Each door of our delivery robot turns on two short 6 mm pins, and each pin needs a support on the frame: 8,000 a year, the same part above and below.

Datum: the pin's axis at the part's mid-height. The frame is a 20 mm square tube, 2 mm thick, with its front face at y −33 and its middle at x 4. It has a 5 mm hole at z 0 and 3.1 mm holes at z ±8. The pin runs in a bought bush, 8 mm outside and 12 mm long, with a 1 mm flange.

The door's 4 mm thick ear lies between 8 and 12 mm above mid-height, or between 8.5 and 12.5 mm below it. It has a tail 13.2 mm long, whose flat face, 3.2 mm to the −x side of the axis, must be stopped when the door is 102° open.

The cover leaves x −8.5 to 10.5 and z ±13. Loads: 195 N sideways, 100 N along the pin, and 1.5 kN between tail and pin if one block stops a pushed door.

The stop decides this part. The tail needs the space from x −3.2 onward and the cover ends at −8.5, so only a neck 4.8 mm thick can join the knuckle to its root. With 1.47 kN on the pin, 10 mm in front of the neck's 14 mm high section, the bending stress is 14,700 / 53.8 = 273 MPa. The ear also loads the pin up to 10.5 mm off mid-height, which twists the neck: 1,470 × 10.5 / (0.266 × 14 × 4.8²) = 180 MPa of shear. Together they make √(273² + 3 × 180²) = 414 MPa. That is far over the yield of 6061, about 275 MPa, so I use 7075-T6, with about 500 MPa: a margin of 1.2.

The knuckle is 14 mm high, which puts the bush's flange against an ear above it, and 0.5 mm short of an ear below it. Below y −10 the block grows to 24 mm high, and this heel reaches the tail on either side. Being symmetrical, one block serves above and below.

It is milled from bar. An M4 thread, 11 mm deep, takes a screw from inside the tube, and two 3 mm dowel holes fix height and angle, so the door's gap needs no adjusting.

The model, in CadQuery:

```python
"""Hinge block."""

import math

import cadquery as cq

PITCH = {2: 0.4, 3: 0.5, 4: 0.7, 5: 0.8, 6: 1, 12: 1, 16: 1, 22: 1}
TAP_ROOM = 2  # pitches of drilled hole beyond a blind thread
UPRIGHT_X = 169
UPRIGHT_Y = 130
TUBE = 20
HINGE = (165, 173)
DOWEL_D = 3
DOWEL_L = 10
DOWEL_Z = (8, -8)
BLOCK_H, BLOCK_X, KNUCKLE_R, HINGE_BUSH_D = 14, (-8, 10), 7, 8
HEEL_X, HEEL_Y, HEEL_H, TAIL_L = -3.2, -10, 24, 13.2  # about the pin: each ear's tail lands on its block's heel at the door's stop
HEEL_FILLET = 3.1
THREAD_D, THREAD_L = 4, 11

BLOCK_ROOT = (UPRIGHT_X - HINGE[0], UPRIGHT_Y + TUBE / 2 - HINGE[1])


def polar(length, degrees):
    return (length * math.cos(math.radians(degrees)), length * math.sin(math.radians(degrees)))


def block_outline():
    (left, right), root, floor = BLOCK_X, BLOCK_ROOT[1], -TAIL_L - 2.5
    shoulder = polar(KNUCKLE_R, 168)
    return (
        cq.Workplane("XY")
        .moveTo(*shoulder)
        .lineTo(left, -4)
        .lineTo(left, root)
        .lineTo(right, root)
        .lineTo(right, floor)
        .lineTo(HEEL_X + HEEL_FILLET, floor)
        .tangentArcPoint((HEEL_X, floor + HEEL_FILLET), relative=False)
        .lineTo(HEEL_X, -KNUCKLE_R - HEEL_FILLET)
        .tangentArcPoint((HEEL_X + HEEL_FILLET, -KNUCKLE_R), relative=False)
        .lineTo(0, -KNUCKLE_R)
        .threePointArc((KNUCKLE_R, 0), shoulder)
        .close()
        .moveTo(0, 0)
        .circle(HINGE_BUSH_D / 2)
    )


block = block_outline().extrude(HEEL_H / 2, both=True)

# the knuckle is thinner than the heel
for side in (1, -1):
    block = block.cut(
        cq.Workplane("XY", origin=(0, 0, side * HEEL_H / 2)).box(4 * KNUCKLE_R, -2 * HEEL_Y, HEEL_H - BLOCK_H)
    )

# plain bore at the thread's major diameter, with the tap drill's room beyond it
root_plane = cq.Workplane("XZ", origin=(*BLOCK_ROOT, 0))
pitch = PITCH[THREAD_D]
block = block.cut(root_plane.circle(THREAD_D / 2).extrude(-THREAD_L))
block = block.cut(root_plane.circle((THREAD_D - pitch) / 2).extrude(-(THREAD_L + TAP_ROOM * pitch)))
block = block.cut(root_plane.pushPoints([(0, z) for z in DOWEL_Z]).circle(DOWEL_D / 2).extrude(-DOWEL_L))

result = block
```
